A cleaning robot has a small window on each side of its body, one for a camera and one for a lamp. This frame covers the wall's openings from outside, and holds the window pane and the unit behind the wall.

- Positions count along the window from its middle.
- The plastic wall is nominally 4 mm thick, and anywhere from 3.2 to 4.8 mm. It has 14 mm sight holes at 0 and 16 mm to each side, and 7.5 mm holes at 29 mm to each side.
- A foam gasket squeezed to 0.7 mm lies on the wall.
- The unit inside has ears with sockets 7.4 mm wide and 3 mm deep at the 29 mm points. Screws of 2.9 mm come through them from inside.
- The pane is 63.6 by 15.6 mm, 1.5 mm thick, with round ends. It is acrylic, tinted near-black for the camera and milky white for the lamp.
- Wall and unit must be clamped tight at any wall thickness.
- 600 a year.

At 600 a year a frame with bosses behind and a recess in front is printed from PA12 powder, with no mould to pay for.

The face is an oblong of 76 by 26 mm, 2.5 mm thick, with a 0.8 mm chamfer. A recess 1.5 mm deep takes the pane flush, with 0.2 mm of play all round. The 1 mm floor under it has three 14 mm sight holes.

Two 7 mm bosses pass through the wall into the unit's sockets. They are 6.5 mm long. With a nominal wall they stop 1.2 mm short of the sockets' floors, so the screws clamp the wall and not the boss. A 3.2 mm wall still leaves 0.4 mm, and with one of 4.8 mm the bosses still enter the sockets by 1 mm.

The 2.3 mm screw holes run right through to the recess. The glued pane covers their outer ends, so no fixing shows.

The part in OpenSCAD (millimetres):

```openscad
// Pod bezel.

$fn = 96;
eps = 0.01;

SIDES = [-1, 1];

WALL = 4;
POD_CAMERA = [76, 26];
BEZEL_BOSS = 7;
EYE_D = 14;
POD_EYES = [-16, 0, 16];

function bezel_bosses(size) = [for (s = SIDES) s * (size[0] / 2 - 9)];

BEZEL_T = 2.5;
BEZEL_CHAMFER = 0.8;
PANE_T = 1.5;
PANE_BORDER = 5;
TAP_HOLE = 2.3;
EAR_SOCKET = 3;
THIN_GAP = 0.7;
BOSS_SHORT = 1.2;
BOSS_REACH = THIN_GAP + WALL - BOSS_SHORT;

size = POD_CAMERA;
eyes = POD_EYES;
bosses = bezel_bosses(size);

module oblong(w, h) {
    hull()
        for (s = SIDES)
            translate([s * (w - h) / 2, 0])
                circle(d = h);
}

module pane_outline(size) {
    oblong(size[0] - 2 * PANE_BORDER - 2, size[1] - 2 * PANE_BORDER);
}

module plate() {
    hull() {
        linear_extrude(BEZEL_T - BEZEL_CHAMFER)
            oblong(size[0], size[1]);
        linear_extrude(BEZEL_T)
            oblong(size[0] - 2 * BEZEL_CHAMFER, size[1] - 2 * BEZEL_CHAMFER);
    }
}

module frame() {
    difference() {
        union() {
            plate();
            for (u = bosses)
                translate([u, 0, -BOSS_REACH - EAR_SOCKET])
                    cylinder(d = BEZEL_BOSS, h = BOSS_REACH + EAR_SOCKET + eps);
        }

        translate([0, 0, BEZEL_T - PANE_T])
            linear_extrude(PANE_T + eps)
                pane_outline(size);

        for (u = eyes)
            translate([u, 0, -eps])
                cylinder(d = EYE_D, h = BEZEL_T + 2 * eps);

        for (u = bosses)
            translate([u, 0, -BOSS_REACH - EAR_SOCKET - eps])
                cylinder(d = TAP_HOLE, h = BOSS_REACH + EAR_SOCKET + BEZEL_T + 2 * eps);
    }
}

frame();
```
